The robot's base motor stands beside a hollow reducer, and we need the gear that turns the reducer's input. The input has a flat face 238 mm across, a spigot 131.96 mm in diameter and 4 mm high, and six M8 threads on a 220 mm circle.

Heights are measured up from that face. The motor's pinion has 26 teeth of module 2.5 at 20°, from −2 to 23 mm, on an axis 160 mm away. A 130 × 165 × 18 mm ball bearing carries the gear from 24 to 42 mm. The housing's ceiling is at 24 mm up to a radius of 100 mm, and rises to 31 mm beyond it. A fixed cable tube, 110 mm across, passes through the middle.

The worst torque is 275 N m, in grease. The works can't grind tooth flanks. We need 300 a year.

With 26 teeth on 160 mm centres, the gear gets 102. The tooth force is 275 / 0.1275 = 2.2 kN. On a 20 mm face that bends the teeth with about 100 MPa, easy for case-hardened 16MnCr5. The 20 mm lies inside the pinion's width and leaves 11 mm to the ceiling above the screws, enough for their 8 mm heads.

The blank is turned, hobbed, drilled and then hardened. The flanks stay as they come from the quench, so each tooth is cut 0.1 mm thin to leave room for warp. Only the seats are ground.

A recess of 132 by 5 mm centres the gear on the input's spigot and clears its top by 1 mm. On the other side a 140 mm shoulder sets the bearing's height, and the seat is 130.02 mm for a press fit. The 118 mm bore leaves 4 mm round the cable tube and a 6 mm wall under the bearing. Six 9 mm holes take the screws.

The part in build123d (millimetres):

```python
"""Centre gear. The input's flat face lies at z = 252, and z points up."""

import math
from typing import NamedTuple
from build123d import *

LEAD = 0.5  # lead-in chamfer of turned pieces and seats
PLAY = 0.04  # off the diameter of a shaft or spigot that slips in
GRIP = 0.02
DOWEL_FLOAT = 0.3  # a carrier's dowel may lie so far off its radius in the slot that takes it
PITCH = {4: 0.7, 5: 0.8, 6: 1, 8: 1.25, 10: 1.5, 12: 1.75, 16: 2, 20: 2.5, 36: 3}
TAP_DRILL = {4: 3.3, 5: 4.2, 6: 5, 8: 6.8, 10: 8.5, 12: 10.2, 16: 14, 20: 17.5}
CLEAR = {4: 4.5, 5: 5.5, 6: 6.6, 8: 9, 10: 11, 12: 13.5, 16: 17.5, 20: 22}
KEY = (5, 5, 3)  # DIN 6885: width, height, depth in the shaft


def on_x(x, y=0, z=0, way=1):
    return Plane((x, y, z), x_dir=(0, 1, 0), z_dir=(way, 0, 0))


def on_z(z, x=0, y=0, way=1):
    return Plane((x, y, z), x_dir=(1, 0, 0), z_dir=(0, 0, way))


def polar(r, angle):
    return r * math.cos(math.radians(angle)), r * math.sin(math.radians(angle))


def ring(circle, count, start=None):
    """A bolt circle, starting half a pitch from +x unless a start is given."""
    return [polar(circle / 2, (180 / count if start is None else start) + 360 * k / count) for k in range(count)]


def tangents(circles):
    """The straight runs of a belt laid anticlockwise round circles (u, v, r); a negative radius is a hollow."""
    runs = []
    for (u0, v0, r0), (u1, v1, r1) in zip(circles, [*circles[1:], circles[0]]):
        way = math.atan2(v1 - v0, u1 - u0) + math.asin((r0 - r1) / math.hypot(u1 - u0, v1 - v0))
        s, c = math.sin(way), math.cos(way)
        runs.append(((u0 + r0 * s, v0 - r0 * c), (u1 + r1 * s, v1 - r1 * c), (c, s)))
    return runs


def belt(plane, circles):
    runs = tangents(circles)
    with BuildSketch(plane) as sketch:
        with BuildLine():
            for (start, end, way), (after, _, _) in zip(runs, [*runs[1:], runs[0]]):
                Line(start, end)
                if math.dist(end, after) > 1e-6:
                    TangentArc(end, after, tangent=way)
        make_face()
    return sketch.sketch


def corners(*points):
    return [(u, v, 0) for u, v in points]


def grown(circles, by):
    return [(u, v, r + by) for u, v, r in circles]


def slab(plane, circles, height, edge=0, mode=Mode.ADD):
    """A belt outline extruded along the plane's normal, its two rims rounded by edge."""
    with BuildPart() as part:
        extrude(belt(plane, circles), height, dir=plane.z_dir)
        if edge:
            fillet([e for e in part.edges() if abs((e @ 1 - e @ 0).dot(plane.z_dir)) < 1e-3], edge)
    add(part.part, mode=mode)


def spin(plane, profile, mode=Mode.ADD):
    """A profile of (radius, height) revolved about the plane's normal."""
    profile = [p for p, before in zip(profile, [profile[-1], *profile]) if math.dist(p, before) > 1e-6]
    with BuildSketch(Plane(plane.origin, x_dir=plane.x_dir, z_dir=-plane.y_dir)) as section:
        Polygon(*profile, align=None)
    revolve(section.sketch, Axis(plane.origin, plane.z_dir), mode=mode)


def rod(plane, d, z0, z1, bore=0, mode=Mode.ADD):
    spin(plane, [(bore / 2, z0), (d / 2, z0), (d / 2, z1), (bore / 2, z1)], mode)


def steps(start, *runs, inside=False, lead=LEAD):
    """(radius, height) along a row of diameters, each (d, where it ends), with a lead-in on every outer corner."""
    way, points = -1 if inside else 1, []
    for k, (d, end) in enumerate(runs):
        free = [not 0 <= j < len(runs) or way * (d - runs[j][0]) > 2 * lead for j in (k - 1, k + 1)]
        points += [(d / 2 - way * lead, start), (d / 2, start + lead)] if free[0] else [(d / 2, start)]
        points += [(d / 2, end - lead), (d / 2 - way * lead, end)] if free[1] else [(d / 2, end)]
        start = end
    return points


def bores(start, *runs, lead=LEAD):
    return steps(start, *runs, inside=True, lead=lead)


class Turned(NamedTuple):
    """A piece of revolution about z. Grooves are (floor diameter, seat diameter, from, to)."""
    outside: list
    inside: list = []
    grooves: list = []

    def add(self, plane=Plane.XY):
        spin(plane, self.outside + (self.inside[::-1] or [(0, self.outside[-1][1]), (0, self.outside[0][1])]))
        for floor, seat, z0, z1 in self.grooves:
            mouth = seat + math.copysign(1, seat - floor)
            rod(plane, max(floor, mouth), z0, z1, min(floor, mouth), Mode.SUBTRACT)


class Holes(NamedTuple):
    """Drilled holes. The plane is their mouth, with its normal out of the metal."""
    plane: Plane
    points: list
    d: float
    depth: float
    thread: float = 0  # length of the thread, of which d is the size
    ream: bool = False
    sink: float = 0  # diameter of a 90 degree countersink
    over: float = 1  # how far the metal may stand above the mouth
    fine: float = 0  # the pitch, where it is not the coarse one

    @property
    def pitch(self):
        return self.fine or PITCH[self.d]

    @property
    def core(self):
        return self.d - self.fine if self.fine else TAP_DRILL[self.d]

    def cut(self):
        r, core = self.d / 2, (self.core if 0 < self.thread < self.depth else self.d) / 2
        mouth = [(self.sink / 2, self.over), (self.sink / 2, 0), (r, r - self.sink / 2)] if self.sink else [(r, self.over)]
        step = [(r, -self.thread), (core, -self.thread)] if core < r else []
        with BuildPart() as hole:
            spin(Plane.XY, [(0, self.over), *mouth, *step, (core, -self.depth), (0, -self.depth)])
        with Locations(*self.places()):
            add(hole.part, mode=Mode.SUBTRACT)

    def chamfered(self):
        return self._replace(sink=self.d + 2 * LEAD)

    def places(self, lift=0):
        return [self.plane.location * Pos(u, v, lift) for u, v in self.points]

    def threads(self):
        return [{"male": False, "d": self.d, "pitch": self.pitch, "from": list(a.position), "to": list(b.position)}
                for a, b in zip(self.places(), self.places(-self.thread))]


def clear(plane, points, size, depth, over=1):
    return Holes(plane, points, CLEAR[size], depth, over=over)


class Slot(NamedTuple):
    """A narrow milled pocket within a belt outline. The plane is its mouth, with its normal out of the metal."""
    plane: Plane
    outline: list
    depth: float
    over: float = 1

    def cut(self):
        slab(self.plane.offset(-self.depth), self.outline, self.depth + self.over, mode=Mode.SUBTRACT)


class Keyway(NamedTuple):
    """A round-ended key seat on the +x side of a shaft along z."""
    shaft: float
    z0: float
    z1: float
    size: tuple = KEY

    @property
    def place(self):
        return Pos(self.floor, 0, self.z0)

    @property
    def floor(self):
        return self.shaft / 2 - self.size[2]

    @property
    def roof(self):
        return self.floor + self.size[1] + 0.3

    @property
    def outline(self):
        return [(0, self.z0 + self.size[0] / 2, self.size[0] / 2), (0, self.z1 - self.size[0] / 2, self.size[0] / 2)]

    def cut(self):
        slab(on_x(self.floor), self.outline, self.size[1], mode=Mode.SUBTRACT)

    def add(self):
        slab(on_x(self.floor), grown(self.outline, -0.01), self.size[1])

    def broach(self):
        """The same keyway, through a hub from z0 to z1."""
        slab(on_z(self.z0), corners((0, -self.size[0] / 2), (self.roof, -self.size[0] / 2), (self.roof, self.size[0] / 2), (0, self.size[0] / 2)), self.z1 - self.z0, mode=Mode.SUBTRACT)


class ORing(NamedTuple):
    """Its groove is three quarters of the cord deep (2.5 for a 3 mm cord on a pilot) and 1.4 cords wide."""
    bore: float
    cord: float
    stretch: float = 0  # by which it is smaller as bought

    @property
    def name(self):
        return f"O-ring {math.floor(self.bore * (1 - self.stretch))} x {self.cord:g}"

    @property
    def in_face(self):
        return Pos(0, 0, -0.375 * self.cord)

    def groove(self, pilot, z):
        return self.bore, pilot, z - 0.7 * self.cord, z + 0.7 * self.cord

    def cut(self):
        """Its groove in a face at z = 0."""
        rod(Plane.XY, self.bore + 2.8 * self.cord, -0.75 * self.cord, 0, self.bore, Mode.SUBTRACT)


class Reducer(NamedTuple):
    """A two-stage cycloidal reducer with its main bearings. The output face is z = 0, and the body lies below it."""
    kind: str
    flange: float
    pilot: float
    hub: float
    length: float
    nose: float  # from the output face to the case, to the flange's front and to its back
    front: float
    back: float
    case: tuple  # bolt circle, count, screw
    out: tuple
    ratio: float
    torque: float  # rated; it bears 2.5 times that in starting
    kg: float
    face_ring: ORing  # in the output face
    bore: float = 0
    sleeve: float = 0  # diameter of the input gear
    tapped: bool = False  # the case has threads, and is bolted from the rear
    well: float = 0  # the carrier is bolted through from the rear, in counterbores this deep
    groups: tuple = ()  # the output screws stand in groups: how many, the pitch within each, and where the first lies
    ways: float = 0  # circle of three grease ways through the carrier
    inner: tuple = ()  # a second circle of output screws, and their count

    @property
    def name(self):
        return f"{self.kind}, {self.ratio:g}:1, {self.torque} N m"

    @property
    def case_points(self):
        return ring(*self.case[:2])

    @property
    def out_points(self):
        if not self.groups:
            return ring(*self.out[:2]) + (ring(*self.inner) if self.inner else [])
        count, pitch, first = self.groups
        size = self.out[1] // count
        return [at for k in range(size) for at in ring(self.out[0], count, first + pitch * (k - (size - 1) / 2))]

    @property
    def dowel(self):
        """Between two of the output screws, or inside their circle where these stand close."""
        return [polar(self.out[0] / 2 - (30 if self.hub > 200 else 0), self.groups[2] + 180 / self.groups[0] if self.groups else 0)]

    @property
    def dowel_seat(self):
        """The same place, on the face that the carrier is bolted to."""
        return [(u, -v) for u, v in self.dowel]

    @property
    def dowel_d(self):
        return 12 if self.hub > 200 else 6

    def dowel_slot(self, face, at):
        """In the link: it runs along the radius, so that the pilot alone centres the carrier and the dowel only sets its angle."""
        (u, v), = at
        ends = [polar(math.hypot(u, v) + way * DOWEL_FLOAT, math.degrees(math.atan2(v, u))) for way in (-1, 1)]
        return Slot(face, [(*end, (self.dowel_d + PLAY) / 2) for end in ends], 16 if self.dowel_d > 6 else 11)


J1_GEAR = Reducer("hollow cycloidal reducer size 320C", 450, 385, 330, 101, 10, 66, 89, (420, 16, 12), (270, 12, 16), 35.6, 3136, 84, ORing(188, 3), 118, 150)


class Gear(NamedTuple):
    """Spur teeth at 20 degrees between two heights, with a tooth on +x."""
    module: float
    teeth: int
    z0: float
    z1: float

    @property
    def tip(self):
        return self.module * (self.teeth + 2)


BACKLASH = 0.1  # off each tooth's thickness: room for the warp of the quench, as the flanks stay as hobbed
J1_WHEEL = Gear(2.5, 102, 252, 272)
J1_BEARING = 276


def flank(module, teeth, root, tip, thinned=BACKLASH):
    """One side of an involute tooth on the x axis, root to tip, as (radius, angle)."""
    pitch, pressure = module * teeth / 2, math.radians(20)
    base, half = pitch * math.cos(pressure), (math.pi * module / 2 - thinned) / (2 * pitch)
    involute = lambda a: math.tan(a) - a
    start = max(root, base)
    radii = [start + (tip - start) * t for t in (0, 0.15, 0.4, 0.7, 1)]
    side = [(r, math.degrees(half + involute(pressure) - involute(math.acos(min(base / r, 1))))) for r in radii]
    return [(root, side[0][1])] * (root < base) + side


def tooth_gaps(gear):
    side = flank(gear.module, gear.teeth, gear.tip / 2 - 2.25 * gear.module, gear.tip / 2 + 0.5)
    pitch = 360 / gear.teeth
    with BuildSketch() as gap:
        with BuildLine():
            left, right = [polar(r, a) for r, a in side], [polar(r, pitch - a) for r, a in side]
            for points in (left, right):
                Spline(*points[-5:])
                if len(points) > 5:
                    Line(*points[:2])
            Line(left[0], right[0])
            Line(left[-1], right[-1])
        make_face()
    with BuildSketch(on_z(gear.z0 - 0.1)) as gaps:
        with PolarLocations(0, gear.teeth):
            add(gap.sketch)
    extrude(gaps.sketch, gear.z1 - gear.z0 + 0.2, dir=(0, 0, 1), mode=Mode.SUBTRACT)


class Wheel(NamedTuple):
    """A spur gear: its turned blank, its teeth, the keyway through its hub, and any bolt holes."""
    blank: Turned
    gear: Gear
    keyway: Keyway = None
    holes: Holes = None

    def build(self):
        with BuildPart() as part:
            self.blank.add()
            tooth_gaps(self.gear)
            if self.keyway:
                self.keyway.broach()
            if self.holes:
                self.holes.cut()
        return part.part


CENTRE_SCREWS = ring(220, 6)
CENTRE_GEAR = Wheel(Turned(steps(J1_WHEEL.z0, (J1_WHEEL.tip, J1_WHEEL.z1), (140, J1_BEARING), (130 + GRIP, J1_BEARING + 18)), bores(J1_WHEEL.z0, (132, J1_WHEEL.z0 + 5), (J1_GEAR.bore, J1_BEARING + 18))),
                    J1_WHEEL, holes=clear(on_z(J1_WHEEL.z1), CENTRE_SCREWS, 8, J1_WHEEL.z1 - J1_WHEEL.z0 + 1))


def copies(*items):
    """Names of copies; a piece's bare name stands for its first."""
    return [c for item in items for c in (item if isinstance(item, list) else [item if item.rpartition("-")[2].isdigit() or item[0] == "@" else f"{item}-1"])]


def first(*items):
    return {"put": copies(*items)}


result = CENTRE_GEAR.build()
```
